A rod ground to 7.97 mm slides out of a prosthetic knee's hydraulic cylinder, over a 36 mm stroke at up to 190 mm/s. This part guides it and closes the cylinder's end against oil at up to 200 bar. Heights run from the seat plane, 10 mm inside the cylinder's mouth. Below it, a cone narrows from 26 mm to a 25 mm bore over 1.4 mm; above it, the barrel is 26 mm wide. A threaded nut holds the guide down, its face 3.5 mm above the seat plane. Between rod and guide goes a polyurethane U-cup, 8 x 14 x 4 mm, which the nut also retains. Temperatures run from -5 to 70 °C in the oil, and 1,500 are made a year.

Phosphor bronze slides well on a hardened rod and bears the pressure load, which is 20 x π/4 x (25² - 8²) = 8.8 kN against the nut. All features are round and share one axis, so the part is turned.

The rod runs in 5.5 mm of plain 8 mm bore on the oil side, with 0.03 mm of play. Above that, a 14 mm seat 5 mm deep takes the 4 mm U-cup with 1 mm of end room; its mouth opens to 14.6 to lead the seal in.

Outside, a 24.96 mm body enters the cylinder bore. A groove 21.7 mm across and 2.7 wide holds an O-ring of 2 mm cord, squeezed to 1.65. A cone matching the one in the cylinder sets the guide's depth and centres it. The 25.8 mm head above fits inside the barrel and gives the nut its face to press on.

The model, in CadQuery:

```python
"""Rod guide."""

import cadquery as cq

GUIDE_D = 25
ROD_D = 8
SEAL_CONE = 1.4  # a bore widens by 1 over this length, at 20 degrees, to lead a seal in
SEAL_GLAND, SEAL_GROOVE_W = 3.3, 2.7  # bore less groove, for a cord of 2
GUIDE_FLANGE = 3.5
ROD_SEAL_D = 14
on_guide_seat = lambda d: (d, (d - GUIDE_D - 1) * SEAL_CONE)
GUIDE_OUT = [(23, -7), (GUIDE_D - 0.04, -6), on_guide_seat(GUIDE_D - 0.04), on_guide_seat(25.8), (25.8, GUIDE_FLANGE)]
GUIDE_IN = [(ROD_D, -7), (ROD_D, -1.5), (ROD_SEAL_D, -1.5), (ROD_SEAL_D, 3), (14.6, GUIDE_FLANGE)]

half_section = [(d / 2, z) for d, z in GUIDE_OUT + GUIDE_IN[::-1]]
piece = cq.Workplane("XZ").polyline(half_section).close().revolve(360, (0, 0, 0), (0, 1, 0))

groove = (
    cq.Workplane("XY", origin=(0, 0, -5))
    .circle(GUIDE_D)
    .circle((GUIDE_D - SEAL_GLAND) / 2)
    .extrude(SEAL_GROOVE_W)
)

result = piece.cut(groove)
```
